- Closes the open end of a small rover axle's differential, and carries that end in its bearing.
- Datum: the differential's centre; distances run outward along the axle.
- Case: mouth at 8.7 mm, bore 17, outside 24.5; four M2 threads on a radius of 10.4 mm.
- A side gear inside has its back at 7.5 mm, and runs against this part.
- Bearing 8 x 16 x 5, inner ring 10.6 mm across, from 12.97 to 17.97 mm. A shim of about 0.5 mm goes behind it.
- A 5 mm half shaft passes through and turns relative to the part.
- The housing's bore is 26 mm up to 13 mm out, screw heads included.
- Loads: the gear pushes outward with 110 N; the bearing takes about 90 N across. Up to 270 rpm, in grease.
- 120 a year.

One turned piece of 42CrMo4 does three jobs in a row: it centres on the case, stops the gear and carries the bearing.

A spigot of 16.97 mm enters the 17 mm bore. Its face lies at 7.55 mm, so the gear keeps 0.05 mm of play. The flange is 25 mm across and 1.6 thick, with four 2.2 mm holes. M2 cap heads, 2 mm high, then end at 12.3 mm, inside the 13 allowed. The gear's thrust puts 110/4 = 28 N on each screw. The bearing's 90 N acts 6.8 mm beyond the case's mouth and tips the lid with 610 N mm, which adds up to 2 x 610/(4 x 10.4) = 29 N as the lid turns. Together that is 57 N, or 28 N/mm2 in the 2.07 mm2 of an M2 thread, which it bears easily.

Beyond the flange a 10 mm neck ends in a shoulder at 12.47 mm, half a millimetre behind the bearing for the shim. At 10 mm it touches only the inner ring. The journal is 8.005 mm, a light press fit, and ends flush with the bearing. The 5.1 mm bore clears the half shaft and leaves a wall of 1.45 mm.

The journal is turned first, and the spigot in a second chucking.

The model, in build123d:

```python
"""Differential lid."""

import math
from build123d import *

SLIP = 0.03
BEARING_W = 5
JOURNAL_GRIP = 0.005
SHIM, END_FLOAT = 0.5, 0.06  # shims are stacked from 0.2 to 0.8 at assembly, until a pair of bearings has 0.03 to 0.13 of end float
SHAFT_D = 5
TUBE_FROM = 18
DIFF_D = 24.5
DIFF_BORE = 17
DIFF_HALF = 7.55
DIFF_BACK = 10.3
DIFF_SCREW_R = 10.4
DIFF_MOUTH = 8.7
Z = Vector(0, 0, 1)
BASE = (Align.CENTER, Align.CENTER, Align.MIN)


def polar(r, degrees):
    return r * math.cos(math.radians(degrees)), r * math.sin(math.radians(degrees))


def section(*corners):
    """The half section of a turned piece: corners (diameter, z), or (diameter, z, chamfer)."""
    with BuildSketch(Plane.XZ) as sketch:
        Polygon(*[(c[0] / 2, c[1]) for c in corners], align=None)
        for d, z, *edge in corners:
            if edge:
                chamfer(sketch.vertices().sort_by_distance((d / 2, z, 0))[0], edge[0])
    return sketch.sketch


def hole(at, along, d, depth):
    with Locations(Plane(at, z_dir=along)):
        Cylinder(d / 2, depth, align=BASE, mode=Mode.SUBTRACT)


DIFF_SCREWS = [polar(DIFF_SCREW_R, 45 + 90 * k) for k in range(4)]
JOURNAL_END = TUBE_FROM - END_FLOAT / 2
DIFF_SHOULDER = JOURNAL_END - BEARING_W - SHIM
JOURNAL = [(10, DIFF_BACK), (10, DIFF_SHOULDER), (8 + JOURNAL_GRIP, DIFF_SHOULDER), (8 + JOURNAL_GRIP, JOURNAL_END, 0.3), (SHAFT_D + 0.1, JOURNAL_END), (SHAFT_D + 0.1, DIFF_HALF)]

spigot = DIFF_BORE - SLIP
with BuildPart() as lid:
    revolve(section((spigot, DIFF_HALF, 0.3), (spigot, DIFF_MOUTH), (DIFF_D + 0.5, DIFF_MOUTH), (DIFF_D + 0.5, DIFF_BACK, 0.2), *JOURNAL), Axis.Z)
    for x, y in DIFF_SCREWS:
        hole((x, y, DIFF_MOUTH), Z, 2.2, DIFF_BACK - DIFF_MOUTH)

result = lid.part
```
